Front half of an eight-channel pipette's manifold housing. Heights are from the cones' ends; y runs along the row, and the joint plane holds the row's axis.

- Eight cylinders, 9 mm apart: 4.1 to 4.3 mm across from 16 to 27 mm, then a flange of 7.6 mm up to 28.5 mm, and 6.1 mm above it. Each lifts 2 mm and must stop both ways, at up to 8 N.
- Neck: an 11 mm journal from 75.2 mm, turning freely; shoulder at 92.3 mm. An O-ring of 1.5 mm cord sits on its collar at 88.65 mm.
- Guide shafts, 2.5 x 40 mm, from 45.5 mm at y ±18. The piston bar runs on them between 48.5 and 82.4 mm, out to y ±34.5 and 3.6 mm in front of the joint.
- Back shell: 1.8 mm screws at (±38, 88), (±17, 91), (±18, 20). Spigots 1 mm high at the upper four, 4.02 mm across at y +17, else 3.6; a peg 2.02 mm across and 2 mm high at (0, 20). Its rib for the cylinders' springs, at 45.5 to 47.7 mm, reaches 4.5 mm into this half out to y ±34.5, with 2.5 mm slots at the shafts. The halves may differ 0.2 mm in length.
- An ejector bar surrounds the part below 25 mm, with 15 x 73 mm inside.
- An ejector tongue 14.8 mm wide passes 10.2 mm in front of the joint, up to 32 mm, and lifts 3 mm. Above 25 mm the ejector's spine, 23 mm wide, passes 11.7 mm in front.
- Round the neck, the ejector's spring, 16.4 mm across, stands on the housing at 92.3 mm, and the ejector's sleeve, 21 mm across, comes down to 93.5 mm.

Steam, 121 °C. 5,000 a year.

The housing has to keep its shape in steam under the O-ring's steady push, so I use PP-GF30, with 1.8 mm walls, 1.5 mm at the nose. A plain two-plate tool can mould it.

Two cross ribs, at 25.4 to 27 mm and 30.5 to 32.1 mm, leave 3.5 mm for the 1.5 mm flanges: exactly 2 mm of lift. Their roots are rounded 0.9 mm. Half-round passages guide the cylinders.

The journal turns in two half bearings of 11.12 mm, 16.7 mm over their outer faces, so it cannot rock much. The upper one spans 89.9 to 92.3 mm. That leaves the O-ring 1.25 mm, so it presses the shell up against the neck's shoulder and takes out end play. This bearing's pad is 0.3 mm lower than the end wall. A half disc of 8.4 mm radius would be enough for shoulder and O-ring, but the tool's core would hook 0.2 to 0.3 mm behind it, so the pad runs straight on into the front wall, 16.8 mm wide.

All four sockets are 4.1 mm, so only the large spigot locates. The peg's slot is 2.1 mm wide but 2.6 mm high, which lets the halves differ in length. Screw heads sink in 4 mm recesses with 2.2 mm holes.

Below 25 mm the shell narrows to a nose inside the ejector bar, and a recess clears the tongue by 0.3 mm.

The part in CadQuery (millimetres):

```python
"""Front shell."""

from math import cos, radians, sin, tan
import cadquery as cq

DRAFT = 0.6
SLOPE = tan(radians(DRAFT))
CHANNELS = 8
PITCH = 9
RETREAT = 2
CHANNEL_Y = [PITCH * (i - (CHANNELS - 1) / 2) for i in range(CHANNELS)]
NOSE = 14.2
NOSE_R = 4.7
STEP = 25
WALL, NOTCH, NOTCH_W, ROOF = 1.8, 92, 21.6, 98.5
SHELL_ROWS = [(24, 38.8, 11), (62, 42.7, 11.4), (102, 42, 11.4)]  # height, half width, half thickness
FULLNESS = 2.8
SHELL_SCREWS = [(-38, 88), (-17, 91), (17, 91), (38, 88)]
NOSE_SCREWS, NOSE_PEG = [(side * 2 * PITCH, 20) for side in (-1, 1)], (0, 20)  # inside the ejector bar
SPIGOT, SCREW_FLOOR, SCREW_CLEAR, RECESS_D = 1, 1.4, 2.2, 4  # ISO 273 coarse, with as much room for the head
SOCKET_D, PEG_SLOT, PEG_H = 4.1, (2.6, 2.1), 2
SCREW_SEATS = [(y, z, SPIGOT + SCREW_FLOOR) for y, z in SHELL_SCREWS] + [(y, z, SCREW_FLOOR) for y, z in NOSE_SCREWS]
CYL_SEAT = 27
CYL_FLANGE = 28.5
CYL_TOP = 36
GUIDE_RIB, SPRING_RIB, RIB, STOP_RIB, ROOT_R = CYL_FLANGE + RETREAT, 45.5, 2.2, 1.6, WALL / 2
SHAFT_D = 2.5
SHAFT_L = 40
SHAFT_Y = 18
SHAFT_END = SPRING_RIB + SHAFT_L + 0.5
JOURNAL_D = 11
NECK_FOOT = 75.2
BEARING_TOP = NOTCH + 0.3
BEARING_END = NOTCH - WALL - 0.3
YOKE_LIFT = 3
TONGUE_IN = 10.2
TONGUE_W = 14.8
TONGUE_TOP = 32


def turned(*points):
    """A body of revolution about z from (radius, height) corners."""
    return cq.Workplane("XZ").polyline(points).close().revolve(360, (0, 0, 0), (0, 1, 0))


def peg(d, z0, z1):
    """A drafted round, d across at z0 and narrowing toward z1."""
    return turned((0, z0), (d / 2, z0), (d / 2 - SLOPE * abs(z1 - z0), z1), (0, z1))


def block(y, z, width, height, depth, x=0):
    """A drafted block centred on (y, z), width by height at x and widening toward x - depth."""
    grow = 2 * depth * SLOPE
    return (
        cq.Workplane("YZ", origin=(x, y, z))
        .rect(width, height)
        .workplane(offset=-depth)
        .rect(width + grow, height + grow)
        .loft(ruled=True)
    )


def oval(z, back, front, half, n=2.0, x=0.0):
    """A smooth section at height z, from x - back to x + front; n is 2 for an ellipse and more for a fuller one."""
    points = []
    for k in range(24):
        c, s = cos(radians(15 * k + 37.5)), sin(radians(15 * k + 37.5))
        r = (abs(c) ** n + abs(s) ** n) ** (-1 / n)
        points.append(cq.Vector(x + (front if c > 0 else back) * r * c, half * r * s, z))
    return cq.Wire.assembleEdges([cq.Edge.makeSpline(points, periodic=True, parameters=list(range(25)))])


def lofted(sections):
    return cq.Workplane(obj=cq.Solid.makeLoft(sections))


def plan(x, inset, drop):
    """The housing's outline in its own plane, at depth x, with its roof lower by drop."""
    low, top = STEP + inset - x * SLOPE, ROOF - drop - 1.15 * inset
    return (
        cq.Workplane("YZ", origin=(x, 0, 0))
        .moveTo(45, top - 15)
        .lineTo(45, low)
        .lineTo(-45, low)
        .lineTo(-45, top - 15)
        .spline([(y, top - fall) for y, fall in ((-45, 15), (-40, 5.5), (-28, 2), (0, 0), (28, 2), (40, 5.5), (45, 15))])
        .close()
        .val()
    )


def hull(inset):
    """Half the housing, on the side x < 0, less a wall of inset."""
    half = (
        lofted([oval(z, t + 1 - inset, t + 1 - inset, w - inset, FULLNESS, 1) for z, w, t in SHELL_ROWS])
        .intersect(lofted([plan(0, inset, 0), plan(-6.5, inset, 1.5), plan(-13, inset, 5)]))
        .edges(cq.selectors.NearestToPointSelector((-10, 0, 95)))
        .fillet(2.5 - inset)
        .cut(block(0, NOTCH + 10, NOTCH_W + 2 * inset, 20 + 2 * inset, 13))
    )
    # inside the ejector bar
    width, low = 2 * (NOSE_R - 0.85 * inset), NOSE + 0.85 * inset
    nose = (
        cq.Workplane("XY", origin=(0, 0, NOSE - 1))
        .slot2D(2 * CHANNEL_Y[-1] + width, width, 90)
        .extrude(STEP - NOSE + 1.5 + inset)
    )
    side = (
        cq.Workplane("XZ")
        .polyline([(0, low), (-6, low + 6 * SLOPE), (-6, STEP + 5), (0, STEP + 5)])
        .close()
        .extrude(45, both=True)
    )
    return half.union(nose.intersect(side))


def boss(y, z, d, x0, x1):
    return peg(d, x0, x1).rotate((0, 0, 0), (0, 1, 0), 90).translate((0, y, z))


def shell_openings():
    """Half-round passages for cylinders and shafts, the two bearings in which the neck swivels, and the pry notches."""
    r = JOURNAL_D / 2 + 0.06
    holes = turned((0, NECK_FOOT), (r, NECK_FOOT), (r, BEARING_END - 1), (r + 0.25, BEARING_END - 1), (r + 0.25, BEARING_END), (r, BEARING_END + 0.25),
                   (r, BEARING_TOP + 1), (0, BEARING_TOP + 1))
    passage = turned((0, NOSE - 1), (2.15, NOSE - 1), (2.15, NOSE + 2), (2.3, NOSE + 2), (2.3, CYL_FLANGE), (3.12, CYL_FLANGE), (3.12, CYL_TOP), (0, CYL_TOP))
    for y in CHANNEL_Y:
        holes = holes.union(passage.translate((0, y, 0)))
    shafts = (
        cq.Workplane("XY", origin=(0, 0, SPRING_RIB))
        .pushPoints([(4, -SHAFT_Y), (4, SHAFT_Y)])
        .slot2D(8 + SHAFT_D, SHAFT_D)
        .extrude(SHAFT_END - SPRING_RIB)
    )
    notches = cq.Workplane("XY", origin=(0, 0, 68)).pushPoints([(0, -43), (0, 43)]).box(1, 4, 3.5)
    return holes.union(shafts).union(notches)


def tongue_recess(more=0.0):
    """Room in the front shell for the root of the ejector's tongue, under its spine."""
    height = TONGUE_TOP + YOKE_LIFT + 1 + more - STEP
    return block(0, STEP - 1 + height / 2, TONGUE_W + 1 + 2 * more, height, 6, x=0.3 + more - TONGUE_IN)


def shell_bays():
    """The room between a shell's cross ribs, rounded where ribs and end walls meet the wall."""
    ribs = [CYL_SEAT - STOP_RIB, GUIDE_RIB]  # the cylinders' flanges move between these
    roots = [NOSE + 0.85 * WALL, NOTCH - WALL, *[z for low in ribs for z in (low, low + STOP_RIB)]]
    bays = hull(WALL)
    for low in ribs:
        bays = bays.cut(block(0, low + STOP_RIB / 2, 90, STOP_RIB, 12))
    bays = bays.cut(tongue_recess(WALL))

    def is_root(edge):
        middle = edge.positionAt(0.5)
        return middle.x < -1 and edge.Length() > 12 and any(abs(middle.z - z) < 0.2 for z in roots)

    return bays.edges().filter(is_root).fillet(ROOT_R)


def make_front_shell():
    # short ribs and bosses
    inside = block(0, NECK_FOOT + 0.4 + RIB / 2, JOURNAL_D + 7, RIB, 12)
    for y in (-SHAFT_Y, SHAFT_Y):
        inside = inside.union(block(y, SHAFT_END - RIB / 2, 7, RIB, 12))
        for z in (SPRING_RIB, SHAFT_END + 1):
            inside = inside.union(block(y, z, 2, 5, 12))  # end stops of the guide shafts
    for y, z in SHELL_SCREWS[::3]:
        inside = inside.union(block(1.08 * y, z, 4, 1.4, 12))  # ties the corner bosses to the wall
    for y, z, _ in SCREW_SEATS:
        inside = inside.union(boss(y, z, 6.5, -12, 0))
    inside = inside.union(boss(*NOSE_PEG, 4.6, -12, 0)).intersect(hull(WALL / 2))

    # flat faces for the neck's shoulder and the swivel's O-ring; they run on into the front wall, so that the core draws
    bearing = (
        cq.Workplane("XY", origin=(0, 0, BEARING_END))
        .center(-5.25, 0)
        .rect(10.5, 16.8)
        .extrude(BEARING_TOP - BEARING_END)
    )
    half = hull(0).cut(shell_bays()).union(inside).union(bearing)
    half = half.cut(shell_openings()).cut(tongue_recess())

    for y, z in SHELL_SCREWS:
        half = half.cut(boss(y, z, SOCKET_D, 0, -SPIGOT))
    length, width = PEG_SLOT
    shrink = 2 * PEG_H * SLOPE
    peg_slot = (
        cq.Workplane("YZ", origin=(0, *NOSE_PEG))
        .slot2D(length, width, 90)
        .workplane(offset=-PEG_H)
        .slot2D(length - shrink, width - shrink, 90)
        .loft(ruled=True)
    )
    half = half.cut(peg_slot)
    for y, z, seat in SCREW_SEATS:
        half = half.cut(boss(y, z, RECESS_D, -13, -seat))
        half = half.cut(boss(y, z, SCREW_CLEAR, -seat, 1))
    return half


result = make_front_shell()
```
